Concrete drops from a truck mixer into a hopper and splashes toward the machine in front of it. This part closes the hopper's front and catches the splashes, up to about 1.1 m above the hopper's flange. Take the front edge of the flange's opening as datum. The part stands on the flange within 18 mm ahead of that edge, between two side plates 1,230 mm apart. Inside, the bars of a grate reach 108 mm ahead of the datum, 412 to 442 mm above the flange, and must stay free to shake. A sensor cable has to get out, 480 mm right of the middle. Wet concrete and hosing are daily; 20 a year.

One sheet can do all of this except seal the cable's way out, so I cut 5 mm S235 by laser and fold it three times, with 10 mm inside radii. It is 1,230 mm wide and is welded between the side plates.

From its foot, 13 mm ahead of the opening, the sheet leans outward by 17° up to 662 mm. At the grate's height that leaves about 27 mm in front of the bars; an upright sheet would run into them. The slope also lets concrete slide back into the hopper. Above it the sheet stands upright to 1,087 mm, turns 100 mm back over the hopper and ends in a lip that drops 120 mm, so that splashes running up the wall fall back inside. The two top folds also stiffen the free edge.

The cable leaves through a 16 mm hole in the slope, 280 mm up from the foot. A bare hole wouldn't be enough: it lies about 145 mm below the grate's bars, where wet concrete can stand, so grout would run out and the cut edge would chafe the cable. I therefore line it with a bought rubber grommet for a 16 mm hole in 5 mm sheet, whose 4 mm bore grips the 5 mm cable. It goes in after painting, before the cable is drawn through; the model shows the sheet alone, with the grommet's hole.

The model, in FreeCAD:

```python
"""Splash guard. X runs backward from 18 mm ahead of the opening's front edge, Y to the right from the middle, Z up from 288 mm below the flange's top."""

import math
import FreeCAD as App
import Part
from FreeCAD import Vector

GUARD_T = 5
DECK_T = 8
TROUGH_TOP = 280
HOPPER_Y = 620
HOPPER_FOOT = TROUGH_TOP + DECK_T
GUARD_SLOPE = ((-200, 950), (5, HOPPER_FOOT))


def outline(corners, y):
    """A face in x, z through corners (u, v, radius), round where the radius isn't 0."""
    points = [Vector(u, y, v) for u, v, _ in corners]
    ends, arcs = [], []
    for i, (p, corner) in enumerate(zip(points, corners)):
        radius = corner[2]
        if not radius:
            ends.append((p, p))
            arcs.append(None)
            continue
        a = (points[i - 1] - p).normalize()
        b = (points[(i + 1) % len(points)] - p).normalize()
        half = a.getAngle(b) / 2
        setback = radius / math.tan(half)
        start, end = p + a * setback, p + b * setback
        middle = p + (a + b).normalize() * (radius / math.sin(half) - radius)
        ends.append((start, end))
        arcs.append(Part.Arc(start, middle, end).toShape())
    edges = []
    for i, arc in enumerate(arcs):
        edges.append(Part.LineSegment(ends[i - 1][1], ends[i][0]).toShape())
        if arc:
            edges.append(arc)
    return Part.Face(Part.Wire(edges))


def folded(corners, t, y):
    """The section of a sheet that lies left of the line through corners. The inside radius is 2 t."""
    points = [Vector(u, v, 0) for u, v in corners]
    runs = [(b - a).normalize() for a, b in zip(points, points[1:])]
    near, far = [], []
    for p, d, e in zip(points, [runs[0], *runs], [*runs, runs[-1]]):
        q = p + Vector(-(d + e).y, (d + e).x, 0) * (t / (1 + d.dot(e)))
        turn = d.cross(e).z if d is not e else 0
        inside = 2 * t * bool(turn)
        near.append((p.x, p.y, inside + t * (turn > 0)))
        far.append((q.x, q.y, inside + t * (turn < 0)))
    return outline(near + far[::-1], y)


def make_splash_guard():
    # Front of the funnel, with a lip turned down over it
    half_width = HOPPER_Y - GUARD_T
    section = folded([(-25, 1255), (-100, 1375), (-200, 1375), *GUARD_SLOPE], GUARD_T, -half_width)
    guard = section.extrude(Vector(0, 2 * half_width, 0))

    top, foot = [Vector(x, 480, z) for x, z in GUARD_SLOPE]
    down = (foot - top).normalize()
    through = Vector(-down.z, 0, down.x)
    bore = Part.makeCylinder(16 / 2, GUARD_T, foot - down * 280, through)
    return guard.cut(bore)  # takes a rubber grommet, which seals and grips the sensor's cable


result = make_splash_guard()
Part.show(result)
```
